Under a drone's nose a camera of less than 10 g tilts between two cheeks. The belly tray forms their lower halves; this part closes them from above.

Datum in mm: x from the centre plane, y toward the tail, z up.

- The tilt axis is at y -64.6, z 17.6. The tray's rim lies at that height, back to y -39.5.
- The tray's cheeks are round, 16 across, and lie between x ±13.2 and ±19.4.
- The pivots are 6 across and enter the cheeks from the camera's side, the right one as far as x -15.4, the left one as far as x 16.2.
- A dome on each cheek's outer face, glued to the tray only, closes the bore with a stub 6 across and 1.6 long.
- The camera fills the space between the cheeks and swings through 90°.
- Camera leads leave the right pivot and run back to the tray.
- The tray has 1.1 holes at (±16.3, -69.9).
- Above lies the body: underside at z 22.5 from y -49 to -40.3, then down to z 19 at y -39.2.
- The camera must go in and out with its leads attached.
- 100,000 a year.

A camera with leads on it cannot be threaded through closed bores. The joint therefore lies on the tilt axis, and this cap brings the upper halves of both cheeks. It is moulded in ABS and parted on that same plane, so the half bores need no slides.

The bores are 6.2 mm for the 6 mm pivots and the domes' stubs. Behind the cheeks, two arms and a bridge form a lid 4.6 mm high with 1.1 mm walls. It is hollow, so the leads run inside it from the right cheek to the tray.

A 1.4 mm screw in front of each bore clamps the cap, with its head sunk in a well. The rear needs no screw: the lid's top ends 0.3 mm under the body, which keeps it from lifting. The rear edge leans forward to follow the body's step.

The model, in CadQuery:

```python
"""Yoke cap."""

import math
import cadquery as cq

WALL = 1.2
DRAFT = 1.0
COVE = WALL / 2
FINE_CLEAR = 1.6
FINE_WELL = 3.1
TILT_Y = -64.6
TILT_Z = 17.6
ARM_WALL = 1.1
TUB_X = 17
TUB_LOW = 19
TRAY_FRONT = -50
TRAY_JOINT = -39.5
YOKE_H = 4.6
CHEEK_D, CHEEK_IN, CHEEK_OUT, CHEEK_SCREW = 16, 13.2, 19.4, -5.3
TRUNNION = 6
CHEEK_SCREW_X = [s * (CHEEK_IN + CHEEK_OUT) / 2 for s in (1, -1)]


def slope(degrees):
    return math.tan(math.radians(degrees))


def rect(x0, x1, y0, y1):
    return [(x0, y0), (x1, y0), (x1, y1), (x0, y1)]


def whole(half):
    """A symmetric outline from its right half."""
    return half + [(-x, y) for x, y in half[::-1]]


def ring(points, z, inset):
    """The corners of a counterclockwise outline, drawn in by inset, at height z."""
    spots = [cq.Vector(x, y, z) for x, y in points]
    up = cq.Vector(0, 0, 1)
    corners = []
    for before, p, after in zip(spots[-1:] + spots[:-1], spots, spots[1:] + spots[:1]):
        m, n = up.cross((p - before).normalized()), up.cross((after - p).normalized())
        corners.append(p + (m + n) * (inset / (1 + m.dot(n))))
    return corners


def block(points, z0, z1, draft=0, inset=0):
    """An outline raised from z0 to z1, and narrowing on its way by the draft."""
    low = ring(points, z0, inset)
    high = ring(points, z1, inset + abs(z1 - z0) * slope(draft))
    flanks = [
        [a, b, c, d]
        for a, b, c, d in zip(low, low[1:] + low[:1], high[1:] + high[:1], high)
    ]
    faces = [
        cq.Face.makeFromWires(cq.Wire.makePolygon(p, close=True))
        for p in [low, *flanks, high]
    ]
    return cq.Workplane(obj=cq.Solid.makeSolid(cq.Shell.makeShell(faces)))


def yoke_plan(rear):
    return whole([
        (CHEEK_IN, TRAY_FRONT),
        (CHEEK_IN, TILT_Y),
        (CHEEK_OUT, TILT_Y),
        (CHEEK_OUT, -57),
        (TUB_X, -49),
        (TUB_X, rear),
    ])


def lid(wall):
    return block(yoke_plan(TRAY_JOINT + 4), TILT_Z - wall, TILT_Z + YOKE_H - wall, DRAFT, wall)


def cheek_half(wall=0.0):
    """The upper half of the left cheek, or with wall the room in it."""
    outline = rect(CHEEK_IN + wall, CHEEK_OUT - wall, TILT_Y - (2.9 if wall else 12), TILT_Y + 12)
    return (
        cq.Workplane("YZ", origin=(CHEEK_IN - 1, TILT_Y, TILT_Z))
        .circle(CHEEK_D / 2 - wall)
        .extrude(CHEEK_OUT - CHEEK_IN + 2)
        .intersect(block(outline, TILT_Z, TILT_Z + 10, DRAFT))
    )


def cheek_rooms():
    return (
        cheek_half(ARM_WALL)
        .edges()
        .filter(lambda e: e.Center().z > TILT_Z + 1e-3)
        .fillet(COVE)
        .mirror("YZ", union=True)
    )


def cheek_bores():
    return (
        cq.Workplane("YZ", origin=(0, TILT_Y, TILT_Z))
        .circle((TRUNNION + 0.2) / 2)
        .extrude(CHEEK_OUT + 1, both=True)
    )


def behind_yoke():
    return (
        cq.Workplane("YZ")
        .polyline([(TRAY_JOINT, 10), (TRAY_JOINT - 0.1, TUB_LOW - 0.2), (TRAY_JOINT - 2, 25), (0, 25), (0, 10)])
        .close()
        .extrude(25, both=True)
    )


def cheek_screw(x):
    """A screw hole with a drafted well for the head."""
    seat, top = TILT_Z + WALL, 30
    return (
        cq.Workplane("XZ", origin=(x, TILT_Y + CHEEK_SCREW, 0))
        .polyline([
            (0, 10),
            (FINE_CLEAR / 2, 10),
            (FINE_CLEAR / 2, seat),
            (FINE_WELL / 2, seat),
            (FINE_WELL / 2 + (top - seat) * slope(DRAFT), top),
            (0, top),
        ])
        .close()
        .revolve(360, (0, 0, 0), (0, 1, 0))
    )


def make_yoke_cap():
    cap = (
        lid(0)
        .union(cheek_half().mirror("YZ", union=True))
        .cut(lid(ARM_WALL).faces(">Z").edges().fillet(COVE))
        .cut(cheek_rooms())
        .cut(cheek_bores())
        .cut(behind_yoke())
    )
    for x in CHEEK_SCREW_X:
        cap = cap.cut(cheek_screw(x))
    return cap


result = make_yoke_cap()
```
